This is the middle length of a small unmanned aircraft's fuselage, where wings, battery and payload meet. Datum: x from the centreline, y aft from the wing root's leading edge, z up from a level 251 below that edge.

1. Outside it is about 223 wide and 182 deep at y 70. It joins the next sections, 1.5 thick, at y -62 and 290.
2. The wing roots stand at x ±142, chord 240, with a 2 mm seam. At each enter a 22 mm joiner sleeve (y 85, z 259), an 8 mm lock stud 20 long (61, 255), an 8 mm incidence pin (175, 254) and a 12 × 38 plug (129, 254).
3. Each wing lifts 250 N; the joiner carries the bending.
4. The 4.2 kg battery ends at y 7 and pushes aft with 370 N.
5. An avionics tray hangs with its top at z 208 on four M3, at x ±60, y 50 and 190.
6. The belly opens from y 25 to 215, and the nose hatch's opening reaches y -7 on the crown.
7. Outdoor use to 55 °C; 40 a year.
8. The deck carries, at z 320, an antenna block 36 × 65 (y 28) on two M3 at y 26 and 55, and a mast foot 42 × 56 (y 201) on four M3 at x ±15, y 179 and 223; behind them sits a 12 mm arming switch (y 275, z 315). From above, an M5 lock pin enters each wing's stud at x ±131. The battery's 17 × 38 socket faces forward at y 14, z 276.

Frames and sockets grow inward from one curved skin, and wing stubs outward. At 40 a year a mould with that many undercuts cannot pay, so the shell is sintered in PA12 and painted.

- The wall is 1.5 mm. At laps and openings it is doubled inward and its outer half removed, so that neighbours and covers lie flush.
- A 2 mm frame stands at y 85, on the joiner's line, and ties both sleeve bosses into the skin. The bosses are 26 mm across, with 22.3 mm bores for the bonded sleeve.
- The incidence pin gets a slot 10 long and 8.3 high. It sets the wing's angle only, and does not fight the joiner fore and aft.
- The stud's bore is 9 mm and ends on a floor 18 mm deep, which stops the wing at its 2 mm seam.
- Two 3 mm ribs run from just behind the battery to the front bulkhead and take its push.
- The tray and covers screw into melted-in M3 inserts, because threads in nylon wear.

The part in build123d (millimetres):

```python
"""Centre shell."""

import math
from functools import cache
from build123d import *

BOND, SLIDE = 0.15, 0.3  # epoxy line; play in a sintered bore
HULL = [
    (-402, (3, 199), (5, 198), (7, 197), (9, 195), (7, 193), (4, 191)),
    (-399, (7, 207), (13, 204), (18, 200), (23, 195), (18, 189), (11, 184)),
    (-391, (12, 218), (22, 212), (30, 205), (37, 196), (29, 184), (20, 174)),
    (-372, (20, 234), (33, 225), (43, 213), (54, 199), (44, 179), (33, 162)),
    (-340, (29, 254), (43, 240), (54, 222), (69, 204), (57, 177), (43, 153)),
    (-290, (35, 276), (52, 255), (64, 230), (83, 210), (68, 176), (51, 148)),
    (-210, (39, 299), (61, 273), (74, 241), (98, 220), (80, 178), (57, 144)),
    (-120, (42, 311), (68, 285), (82, 256), (107, 233), (87, 182), (60, 141)),
    (-30, (44, 316), (71, 290), (88, 268), (112, 245), (91, 187), (61, 140)),
    (70, (44, 318), (73, 292), (92, 272), (113, 250), (91, 191), (59, 142)),
    (170, (42, 318), (74, 293), (91, 273), (109, 251), (87, 200), (55, 153)),
    (250, (38, 316), (67, 293), (82, 274), (95, 252), (77, 208), (49, 166)),
    (340, (31, 310), (52, 291), (63, 274), (72, 253), (59, 216), (39, 182)),
    (460, (24, 301), (38, 286), (45, 272), (51, 254), (43, 224), (28, 197)),
    (600, (18, 290), (29, 281), (35, 270), (38, 256), (33, 231), (20, 211)),
    (720, (14, 287), (24, 279), (29, 269), (31, 257), (27, 239), (15, 222)),
    (820, (10, 285), (19, 279), (25, 269), (27, 257), (23, 245), (11, 234)),
]
ROUNDING = (0.16, 0.46, 0.3, 0.22, 0.46, 0.14)  # share of the shorter facet that each corner takes
CROWN, BELLY = 0.14, 0.04  # camber of the top and bottom facets
WALL = 1.5
REBATE, DOUBLER = WALL + 0.2, 2 * WALL + 0.2
JOINTS_Y, LAP = (-62, 290, 550), 12  # bonded laps that fit the printer
HATCH_SEAM = [(-366, 286), (-318, 227), (-238, 234), (-160, 248), (-66, 267), (12, 338), (12, 380), (-366, 380)]  # y, z
TUB_SEAM = [(25, 100), (215, 100), (215, 190), (25, 190)]
LIP = 7
SEAL_T, SEAL_SEAT = 1, 2.2  # foam tape, and the floor of its groove under the skin: squeezed 30 per cent
BULKHEADS_Y = (17, 222)
NOSE_RING = 6.5  # depth of the ring that carries the nose and the battery
WING_FOIL = ((78, 5.1, 450), (46, 9.1, 280), (22, 9.3, 130), (7, 6, 34), (1.7, 2.9, 7), (-0.3, 0, 2.8), (1.8, -2.8, 5), (8, -5, 32), (28, -6.4, 220))
WING_PLAN = (WING_FOIL, 1072, 45, 240, 140, 0.9)
ROOT_X = 142
ROOT_GAP = 2
DIHEDRAL = 1
ROOT = Pos(ROOT_X, 0, 251)
WING = ROOT * Rot(0, -DIHEDRAL, 0)
WING_STUB = [(-ROOT_GAP, 0, 240, 240), (-30, 0, 240, 240), (-40, -62, 335, 250), (-68, -50, 326, 285)]
WING_HOLLOW = [(5, -4), (20, -10), (66, -13), (205, -2), (205, 5), (180, 11), (110, 19), (55, 19.5), (18, 12), (5, 5)]
JOINER = (85, 8)
SLEEVE_D = 22
WING_ROOT = dict(stud=(61, 4), plug=(129, 3), pin=(175, 3))  # y, z of what stands out of the root
STUD_D = 8
STUD_OUT = 20
LOCK_AT = 11
INCIDENCE_PIN = (8, 36)
BIG_PLUG = (12, 38, 14)
MAIN_PLUG = (17, 38, 14)
PLUG_EAR, PLUG_LEDGE, PLUG_FLOAT = 8, 4, 0.5  # length of its ears, depth of the ledge that they are screwed to, its play on them
BATTERY, BATTERY_Y, FLOOR_Z = (108, 220, 88), -103, 163
FLOOR_FRAMES_Y = (-236, -118, 0)
BULKHEAD_WINDOW = 84
BATTERY_PLUG = Pos(0, 14, 276) * Rot(90, 0, 90)
TRAY = Pos(0, 120, 204)
TRAY_T = 4
TRAY_SCREWS = [(x, y) for x in (-60, 60) for y in (-70, 70)]
BLOCK, BLOCK_SIZE, BLOCK_SCREWS_Y = Pos(0, 28, 320), (36, 65, 19), (-2, 27)
ANTENNAS = [Pos(16 * side, y, 28) * Rot(0, 18 * side, 0) for side in (1, -1) for y in (-20, 14)]
MAST_FOOT = Pos(0, 201, 320)
FOOT_SIZE = (42, 56, 3)
MAST_RAKE = 14
ANTENNA_WAYS = [Pos(0, place.position.Y, 0) for place in ANTENNAS[:2]]
FOOT_SCREWS = [(x, y) for x in (-15, 15) for y in (-22, 22)]
MAST = Pos(0, 0, 3) * Rot(-MAST_RAKE, 0, 0)
BUTTON = Pos(0, 275, 315)  # the arming switch


def hull_corners(y):
    """The corners of the half section at y, on curves through the rows that never overshoot them."""
    ys = [row[0] for row in HULL]
    i = max([0] + [k for k in range(len(ys) - 1) if ys[k] <= y])
    step = ys[i + 1] - ys[i]
    t = (y - ys[i]) / step

    def blend(values):
        rates = [(b - a) / (v - u) for a, b, u, v in zip(values, values[1:], ys, ys[1:])]
        slopes = [rates[0], *(2 * p * q / (p + q) if p * q > 0 else 0 for p, q in zip(rates, rates[1:])), rates[-1]]
        return (1 - t) ** 2 * ((1 + 2 * t) * values[i] + t * step * slopes[i]) + t * t * ((3 - 2 * t) * values[i + 1] + (t - 1) * step * slopes[i + 1])

    return [Vector(blend([row[k][0] for row in HULL]), y, blend([row[k][1] for row in HULL])) for k in range(1, 7)]


@cache
def hull_section(y, inset):
    """The faceted outline at y, inset under the skin: the poles of each rounded corner and each facet."""
    def ring(at):
        half = hull_corners(at)
        return [Vector(0, at, half[0].Z + CROWN * half[0].X), *half, Vector(0, at, half[-1].Z - BELLY * half[-1].X), *(Vector(-p.X, at, p.Z) for p in half[::-1])]

    here, behind, corners = ring(y), ring(y + 1), []
    for k, p in enumerate(here):
        a, b = ((q - r).normalized().cross(Vector(0, -1, 0)) for q, r in ((p, here[k - 1]), (here[(k + 1) % len(here)], p)))
        mitre = (a + b) / (1 + a.dot(b))
        corners.append(p + mitre * inset * math.hypot(1, (behind[k] - p).dot(mitre.normalized())))
    bends = []
    for k, share in enumerate((0.72, *ROUNDING, 0.72, *ROUNDING[::-1])):
        p, back, on = corners[k], corners[k - 1] - corners[k], corners[(k + 1) % len(corners)] - corners[k]
        reach = share * (back.length ** -4 + on.length ** -4) ** -0.25
        bends.append([p + back.normalized() * reach, p, p + on.normalized() * reach])
    return [strip for a, b in zip(bends, bends[1:] + bends[:1]) for strip in (a, [a[-1], b[0]])]


@cache
def hull(y0, y1, inset=0):
    """The fuselage from the row ahead of y0 to the row behind y1, as one solid of smooth patches."""
    ys = [row[0] for row in HULL][bool(inset):]
    spans = [(a, b) for a, b in zip(ys, ys[1:]) if b > y0 and a < y1]

    def poles(y, reach):
        return [[p + (q - o) * reach for o, p, q in zip(*strips)] for strips in zip(*(hull_section(y + step, inset) for step in (-0.5, 0, 0.5)))]

    faces = [Face.make_bezier_surface(list(net)) for a, b in spans for net in zip(poles(a, 0), poles(a, (b - a) / 3), poles(b, (a - b) / 3), poles(b, 0))]
    ends = [Face(Wire([Edge.make_bezier(*strip) for strip in poles(y, 0)])) for y in (spans[0][0], spans[-1][1])]
    return Solid(Shell(faces + ends))


def foil_edges(table, x, lead, chord, edge, inset=0, depth=None, rounding=1):
    """A wing section as lines and arcs, from the trailing edge over the top and back; depth is the chord that sets its thickness."""
    points = [Vector(x, lead + chord, edge), *(Vector(x, lead + u * chord / 100, v * (depth or chord) / 100) for u, v, _ in table), Vector(x, lead + chord, -edge)]
    ways = [(b - a).normalized() for a, b in zip(points, points[1:])]
    inward = [Vector(0, -way.Z, way.Y) * inset for way in ways]
    short = 2 * (inset + 0.6 - edge) / (ways[0].Z + ways[-1].Z) * (inset > edge)  # an inner outline ends before its two sides meet
    edges, last = [], points[0] + inward[0] + ways[0] * short
    for k, (_, _, radius) in enumerate(table):
        reach = radius * rounding * math.tan(math.radians(ways[k].get_angle(ways[k + 1])) / 2)
        start, end = points[k + 1] - ways[k] * reach + inward[k], points[k + 1] + ways[k + 1] * reach + inward[k + 1]
        edges += [Edge.make_line(last, start), Edge.make_tangent_arc(start, ways[k], end)]
        last = end
    return edges + [Edge.make_line(last, points[-1] + inward[-1] - ways[-1] * short)]


def fairing(plan, rows):
    """The stub that blends a lifting surface into the fuselage. Rows: station, leading edge, chord, depth; the inner rows only pull its curve."""
    nets = []
    for x, lead, chord, depth in rows:
        edges = foil_edges(plan[0], x, lead, chord, 0.9, 0, depth)
        corners = [Vector(x, lead + u * chord / 100, v * depth / 100) for u, v, _ in plan[0]]
        nets.append([[edge @ 0, *corners[k // 2:(k + 1) // 2], edge @ 1] for k, edge in enumerate(edges)] + [[edges[-1] @ 1, edges[0] @ 0]])
    ends = [Face(Wire([Edge.make_bezier(*strip) for strip in net])) for net in (nets[0], nets[-1])]
    return Solid(Shell([Face.make_bezier_surface(list(net)) for net in zip(*nets)] + ends))


FLIP, ALONG_X, ALONG_Y = Rot(180, 0, 0), Rot(0, 90, 0), Rot(-90, 0, 0)
CUT = Mode.SUBTRACT


def point(place, *xyz):
    return (place * Pos(*xyz)).position if xyz else place.position


def heading(place, *xyz):
    return point(place, *xyz) - place.position


def mirrored(place):
    """The same place on the right side."""
    (a, b, c), (d, e, f), (g, h, i) = place.position, heading(place, 1, 0, 0), heading(place, 0, 0, 1)
    return Plane((-a, b, c), x_dir=(d, -e, -f), z_dir=(-g, h, i)).location


def pair(*places):
    return [*places, *map(mirrored, places)]


def block(x0, x1, y0, y1, z0, z1):
    return Solid.make_box(x1 - x0, y1 - y0, z1 - z0, Plane((x0, y0, z0)))


def slab(y0, y1):
    return block(-200, 200, y0, y1, 50, 400)


def peg(place, d, z0, z1):
    return place * Solid.make_cylinder(d / 2, z1 - z0, Plane((0, 0, z0)))


def across(points, grow=0, radius=9):
    """A side outline (y, z) with round corners, drawn right through the fuselage."""
    outline = Wire.make_polygon([(-200, y, z) for y, z in points])
    outline = Face(outline).fillet_2d(radius, outline.vertices()).outer_wire()
    return Solid.extrude(Face(outline.offset_2d(grow) if grow else outline), (400, 0, 0))


def window(x, y, z, width, height, radius=10):
    """A round-cornered opening in the frame at y."""
    face = Face.make_rect(width, height)
    return Pos(x, y - 2, z) * ALONG_Y * Solid.extrude(face.fillet_2d(radius, face.vertices()), (0, 0, 7))


def half_outline(*points):
    """The half section (radius, z) of a round piece."""
    return Face(Wire.make_polygon([(r, 0, z) for r, z in points]))


def holes(places, d, depth, above=0, lead=0):
    """Holes that go down from each place, with a lead-in; above clears the way to them."""
    r = d / 2
    mouth = [(r, -lead), (r + lead, 0)] if lead else []
    tool = Solid.revolve(half_outline((0, -depth), (r, -depth), *mouth, (r + lead, above or 0.01), (0, above or 0.01)), 360, Axis.Z)
    add([place * tool for place in places], mode=CUT)


def at_points(points, z=0):
    return [Pos(x, y, z) for x, y in points]


def two_holes(pitch, z=0):
    return at_points([(0, -pitch / 2), (0, pitch / 2)], z)


def plug_screws(size):
    return two_holes(size[1] + PLUG_EAR, 2 - PLUG_LEDGE)


def plug_seats(faces, size):
    """Room for a connector half behind each face, with a ledge and a screw hole for each ear."""
    x, y = size[0] / 2 + PLUG_FLOAT, size[1] / 2 + PLUG_FLOAT
    room = block(-x, x, -y, y, -size[2] - 6, 0).fuse(block(-x, x, -y - PLUG_EAR, y + PLUG_EAR, -PLUG_LEDGE, 6))
    add([face * room for face in faces], mode=CUT)
    holes([face * screw for face in faces for screw in plug_screws(size)], 1.7, 7.5)


def on_root(yz, x=0):
    """A place on a root face, its z along the span."""
    return Pos(x, *yz) * ALONG_X


WING_LOCK = Pos(-LOCK_AT, WING_ROOT["stud"][0], WING_ROOT["stud"][1] + 17)
WING_BORES = [(place, STUD_D + 1, STUD_OUT - ROOT_GAP) for place in pair(ROOT * on_root(WING_ROOT["stud"], -ROOT_GAP))]
HATCH_SCREWS = [Pos(x, -318, 264) * Rot(26, 0, 0) for x in (-27, 27)]
HATCH_SCREWS += [Pos(0, -29, 318.2) * Rot(0, 0, 180)]
TUB_SCREWS = [Pos(side * x, y, z) * FLIP for side in (-1, 1) for x, y, z in ((42, 35, 142), (28, 205, 159))]
SEAT = 3.5  # from a cover screw's head to its insert


def shell(y0, y1, doubled, rebated, solid, stubs=(), hollows=()):
    """The hollow fuselage from y0 to y1 with its frames and bosses. Where a cover or the next section laps over it, the wall is doubled and its outer half taken away."""
    skin, wall, step, doubler = (hull(y0 - 1, y1 + 1, inset) for inset in (0, WALL, REBATE, DOUBLER))
    room = wall.cut(*(zone.cut(doubler) for zone in doubled)) if doubled else wall
    add([skin, *stubs])
    if rebated:
        add([zone.cut(step) for zone in rebated], mode=CUT)
    add(slab(y0, y1), mode=Mode.INTERSECT)
    add((room.fuse(*hollows) if hollows else room).cut(*solid), mode=CUT)


def stub_hollow(points, depth):
    """The room in a stub, behind its root rib."""
    return Solid.extrude(Face(Wire.make_polygon([(-5, y, z) for y, z in points])), (-depth, 0, 0))


def both_sides(*solids):
    return [*solids, *(solid.mirror(Plane.YZ) for solid in solids)]


def floor_frame(y):
    # A low frame under the battery tray, with a bonding flange and a drain
    return block(-80, 80, y - 1, y + 1, 130, FLOOR_Z).fuse(block(-80, 80, y - 6, y + 6, FLOOR_Z - 2, FLOOR_Z)).cut(window(0, y, 146, 30, 18, 8))


def hatch_ears(screws):
    return [place * block(-6, 6, -28, 6, -SEAT - 7, -SEAT).fuse(block(-6, 6, -28, -20, -SEAT, 4)) for place in screws]


@cache
def make_hatch_seal():
    # Runs all round the hatch, in a groove of the lip
    with BuildPart() as part:
        add(across(HATCH_SEAM, -2.5).cut(across(HATCH_SEAM, -5.5)) & hull(-360, 0, SEAL_SEAT - SEAL_T))
        add(hull(-360, 0, SEAL_SEAT), mode=CUT)
    return part.part


WING_PIN = (15, 8, 22, 7, 5, 0.8, 8, 27, 4)

front, rear = BULKHEADS_Y
y0, y1 = JOINTS_Y[:2]
tray_top = TRAY.position.Z + TRAY_T
ears = [place * block(-6, 6, -17 if place.position.Y > 100 else -5, 5 if place.position.Y > 100 else 17, -SEAT - 7, -SEAT) for place in TUB_SCREWS]
ears += hatch_ears(HATCH_SCREWS[2:])
frames = [slab(front, front + 2).cut(window(0, front, 210, BULKHEAD_WINDOW, 96, 20), window(0, front, 301, 60, 20, 8), *(window(x, front, 242, 22, 34) for x in (-85, 85))),
          slab(rear - 1, rear + 1).cut(window(0, rear - 1, 240, 108, 112, 40)),
          block(-139, 139, JOINER[0] - 1, JOINER[0] + 1, 225, 330).cut(window(0, JOINER[0] - 1, 232, 160, 150, 62)), floor_frame(FLOOR_FRAMES_Y[2]),
          slab(y0 - 20, y0 + 8).fuse(across(HATCH_SEAM, 8)).cut(hull(y0 - 30, front, NOSE_RING))]
frames += both_sides(block(BULKHEAD_WINDOW / 2 + 1, BULKHEAD_WINDOW / 2 + 4, BATTERY_Y + BATTERY[1] / 2 + 1, front + 1, 130, 330))  # the battery's rear stops
roots = both_sides(peg(ROOT * on_root(JOINER), SLEEVE_D + 4, -62, -3), ROOT * block(-23, -3, 54, 68, -8, 30),
                   peg(ROOT * on_root(WING_ROOT["pin"]), 14, -22, -3), ROOT * on_root(WING_ROOT["plug"]) * block(-8, 8, -29, 29, -13, -3),
                   block(56, 64, front + 1, rear, tray_top, tray_top + 7))
pads = [BLOCK * block(-20, 20, -30, 35, -6, 9), MAST_FOOT * block(-23, 23, -30, 30, -2, 9), peg(BUTTON, 22, -5, 9),
        *(peg(MAST_FOOT * place, 9, -9, 5) for place in at_points(FOOT_SCREWS))]
with BuildPart() as part:
    shell(y0 - LAP, y1 + LAP, [across(HATCH_SEAM, 5).fuse(slab(y0 - 30, y0 + 5)), across(TUB_SEAM, 4), slab(y1 - 3, y1 + 30)],
          [across(HATCH_SEAM).fuse(slab(y0 - 30, y0)), across(TUB_SEAM), slab(y1, y1 + 30)],
          frames + roots + pads + ears, both_sides(WING * fairing(WING_PLAN, WING_STUB)), both_sides(WING * stub_hollow(WING_HOLLOW, 66)))
    add([across(seam, -LIP).cut(*ears) for seam in (HATCH_SEAM, TUB_SEAM)], mode=CUT)
    add(make_hatch_seal(), mode=CUT)
    holes([HATCH_SCREWS[2] * Pos(0, 0, -SEAT)], 4, 6)
    holes([place * Pos(0, 0, -SEAT) for place in TUB_SCREWS], 11, 0, above=9)
    # wing roots
    holes(pair(ROOT * on_root(JOINER, -ROOT_GAP)), SLEEVE_D + 2 * BOND, 72, above=1, lead=0.6)
    for place, d, depth in WING_BORES:
        holes([place], d, depth, above=1, lead=0.6)
    with BuildSketch(*pair(ROOT * on_root(WING_ROOT["pin"]))):  # a slot, so that the incidence pin only sets the angle
        SlotOverall(INCIDENCE_PIN[0] + 2, INCIDENCE_PIN[0] + SLIDE, rotation=90)
    extrude(amount=-INCIDENCE_PIN[1] / 2 - 1, mode=CUT)
    holes(pair(ROOT * on_root(WING_ROOT["pin"], -ROOT_GAP)), INCIDENCE_PIN[0], 2, above=1, lead=1.2)
    plug_seats(pair(ROOT * on_root(WING_ROOT["plug"], -ROOT_GAP)), BIG_PLUG)
    holes(pair(ROOT * WING_LOCK), WING_PIN[-1] + SLIDE, WING_PIN[-2] + 0.5)
    holes(pair(ROOT * WING_LOCK), 6, 9)
    holes(pair(ROOT * WING_LOCK), 9, 0, above=4)
    # collar of the battery socket, which hangs on the power board: it comes through the window, and its leads up the notch
    add(BATTERY_PLUG * block(-11, 11, -29, 29, -12, -2))
    add(block(-17, 17, front - 2, front + 10, 250, BATTERY_PLUG.position.Z), mode=CUT)
    plug_seats([BATTERY_PLUG], MAIN_PLUG)
    # seats on the deck
    add([place * block(-w / 2 - 0.2, w / 2 + 0.2, -l / 2 - 0.2, l / 2 + 0.2, 0, 9) for place, (w, l, _) in ((BLOCK, BLOCK_SIZE), (MAST_FOOT, FOOT_SIZE))], mode=CUT)
    add([BLOCK * place * block(-11, 11, -4, 5, -8, 1) for place in ANTENNA_WAYS], mode=CUT)
    holes([MAST_FOOT * MAST], 6, 12)
    holes([BUTTON], 12.2, 8)
    holes([BUTTON], 17, 0, above=6)
    # heat-set inserts
    holes([*(place * Pos(0, 0, -SEAT) for place in TUB_SCREWS), *(BLOCK * Pos(0, y, 0) for y in BLOCK_SCREWS_Y),
           *(MAST_FOOT * place for place in at_points(FOOT_SCREWS)), *(TRAY * place * FLIP for place in at_points(TRAY_SCREWS, TRAY_T))], 4, 7.5)

result = part.part
```
